The robot's base has an open gap at the front, in which a laser scanner looks out. Please design the wall behind it. It hides the inside and leaves the scanner a view of 270°.

Datum: midway between the drive wheels, on their axis; heights from the lid that the wall stands on. The deck's underside is 48 mm up and rests on posts, not on the wall. The scanner's axis is 266 mm forward. Its foot is 58 mm square, and its lead leaves at the middle of the rear side, 3.5 mm up, and goes inside. Posts of 20 mm stand 205 forward on the centre line, and 105 forward, 108 to each side. The side skirts begin 20 forward, 200 out. An aerial, 30 mm wide, 40 long and 20 high, its upright corners rounded to 3 mm, stands on the lid in the gap, 84 forward and 183 to the right.

A 36 mm loudspeaker is glued behind the left side, about 75 forward and 26 up. Hands reach in to clean. 100 a year.

Seen from above, the wall is a blunt wedge. Its nose lies 232 mm forward and reaches 33 mm to each side; straight flanks run back to the skirts. From the scanner's axis the nose's corners lie 34 mm back and 33 out, so the view ends 46° behind square on each side: 272° in all. The aerial stands 3 mm clear of the right flank, but reaches into the view from 40° behind square; the scanner's beam must run more than 20 mm up to pass over it. The front post stays about 15 mm behind the sheet.

One strip of 1.5 mm 5052 makes it, laser-cut and folded twice by about 52°. Four tabs, 50 mm wide, fold inward at the foot and take the screws into the lid. The strip is 47.5 mm high, so the deck clears it by 0.5 mm.

A notch 18 by 9 mm at the nose's foot passes the scanner's plug. Nineteen holes of 3.6 mm, within a 28 mm circle, let the loudspeaker out. The free rim's edges are broken before powder coating, since hands meet them.

The model, in CadQuery:

```python
"""Scanner wall. The origin is on the floor under the datum, 194 mm below the lid; the front is -y, and the left is +x."""

import math
import cadquery as cq

BASE_HALF = 200
LID_Z = 194
DECK_LOW = 242
SKIRT_T = 1.5
GAP_END, WEDGE_NOSE = -20, (33, -232)
TAB_IN, TAB_W = 12, 50
SIDES = (1, -1)
UP = cq.Vector(0, 0, 1)


def wedge_point(s, share, inset=0):
    """A point of the scanner wall, from its nose (0) to its end (1), and the way inward there."""
    nose, end = cq.Vector(s * WEDGE_NOSE[0], WEDGE_NOSE[1]), cq.Vector(s * (BASE_HALF - 1), GAP_END - 2)
    run = (end - nose).normalized()
    inward = cq.Vector(-s * run.y, s * run.x)
    return nose + (end - nose) * share + inward * inset, inward


def tab(wall, s, share):
    """A tab folded in from the bottom edge of the wall, between two reliefs, with a screw hole."""
    t = SKIRT_T
    point, inward = wedge_point(s, share)
    frame = cq.Plane(origin=point + UP * LID_Z, xDir=inward, normal=inward.cross(UP * -1))
    relief = (
        cq.Workplane(frame)
        .moveTo(t / 2, -t - 0.25)
        .rect(t + 2, 2 * t + 2.5)
        .extrude(TAB_W / 2 + 2, both=True)
    )
    fold = (
        cq.Workplane(frame)
        .moveTo(TAB_IN + 8, 0)
        .lineTo(2 * t, 0)
        .tangentArcPoint((0, -2 * t), relative=False)
        .lineTo(0, -2 * t - 1.5)
        .lineTo(t, -2 * t - 1.5)
        .lineTo(t, -2 * t)
        .tangentArcPoint((2 * t, -t), relative=False)
        .lineTo(TAB_IN + 8, -t)
        .close()
        .extrude(TAB_W / 2, both=True)
    )
    screw = wedge_point(s, share, TAB_IN)[0]
    hole = cq.Workplane("XY", origin=(screw.x, screw.y, LID_Z)).circle(4 / 2).extrude(2)
    return wall.cut(relief).union(fold).cut(hole)


# the bent sheet
bend = math.atan2(GAP_END - 2 - WEDGE_NOSE[1], BASE_HALF - 1 - WEDGE_NOSE[0])
inner_x = WEDGE_NOSE[0] - SKIRT_T * math.tan(bend / 2)
inner_y = WEDGE_NOSE[1] + SKIRT_T
outer = [wedge_point(s, share)[0].toTuple()[:2] for s, share in ((-1, 1), (-1, 0), (1, 0), (1, 1))]
inner = [
    wedge_point(1, 1, SKIRT_T)[0].toTuple()[:2],
    (inner_x, inner_y),
    (-inner_x, inner_y),
    wedge_point(-1, 1, SKIRT_T)[0].toTuple()[:2],
]
wall = (
    cq.Workplane("XY", origin=(0, 0, LID_Z))
    .polyline(outer + inner)
    .close()
    .extrude(DECK_LOW - 0.5 - LID_Z)
)
wall = wall.edges("|Z").edges(">>Y[1]").fillet(SKIRT_T)
wall = wall.edges("|Z").edges("<Y").fillet(2 * SKIRT_T)

for s in SIDES:
    for share in (0.3, 0.74):
        wall = tab(wall, s, share)

# for the scanner's plug
wall = wall.cut(
    cq.Workplane("XY", origin=(0, WEDGE_NOSE[1] + 1, LID_Z)).box(18, 4, 9, centered=(True, True, False))
)

# speaker holes
point, inward = wedge_point(1, 0.75, SKIRT_T)
speaker_frame = cq.Plane(
    origin=point + UP * ((LID_Z + DECK_LOW) / 2 + 2), xDir=inward.cross(UP), normal=inward
)
wall = wall.cut(
    cq.Workplane(speaker_frame)
    .circle(1.8)
    .polarArray(6, 0, 360, 6)
    .circle(1.8)
    .polarArray(12, 0, 360, 12)
    .circle(1.8)
    .extrude(-3)
)

result = wall
```
